The crew reads a small display through this pane in the top of a camera head. The head is a cylinder of 117 mm diameter. Its recess has a flat floor 54.3 mm from the cylinder's axis and measures 17 mm along the head by 24 mm round it, with 4 mm corner radii. A 14 × 21 mm opening in the floor leaves a 1.5 mm ledge all round.

The pane has to seal for good. It sees 5 m of water from outside, and up to 1 bar from inside before a relief valve opens. The head is dragged through grit and wiped clean, so no edge may stand up to be caught. The display is 12 × 20 mm and must be read without distortion. We build 40 heads a year.

Clear acrylic, laser-cut from flat sheet, gives a true view and needs no tooling. It is bonded to the ledge, since there is no room for screws or a gasket on 1.5 mm.

The pane is 16.6 × 23.6 mm, which leaves 0.2 mm all round for glue, and its corners follow the recess at 3.8 mm.

The cylinder decides the thickness. At the pane's long ends, 11.8 mm from the middle, the head's surface lies √(58.5² - 11.8²) = 57.3 mm from the axis. A 3 mm pane on the 54.3 mm floor ends at exactly that height, which leaves nothing for the glue under it or for the sheet's tolerance. With 0.1 mm of glue its ends stand up by 0.1 mm, and with cast sheet, which may be 0.7 mm too thick, by 0.8 mm. Such edges can be caught, so the pane is cut from 2 mm sheet. At its thickest, 2.6 mm, and with the glue, that ends 57.0 mm from the axis, 0.3 mm below the surface. At its thinnest, 1.4 mm, one bar over the opening stresses it to about 5 MPa, which acrylic bears easily.

Pressure from inside is the harder case for the bond. One bar on 14 × 21 mm pushes with 29 N, or about 0.3 MPa on the ledge, which is low for a sound glue line.

The model, in CadQuery:

```python
"""Head window. z = 0 is its underside, on the recess's floor; x runs along the head."""

import cadquery as cq

GLUE_GAP = 0.2  # round a laser-cut pane
PANE_T = 2  # with glue and the sheet's tolerance, its ends stay below the head's surface
HEAD_WINDOW = (17, 24, 4)

long, wide, corner = HEAD_WINDOW

window = (
    cq.Workplane("XY")
    .rect(long - 2 * GLUE_GAP, wide - 2 * GLUE_GAP)
    .extrude(PANE_T)
    .edges("|Z")
    .fillet(corner - GLUE_GAP)
)

result = window
```
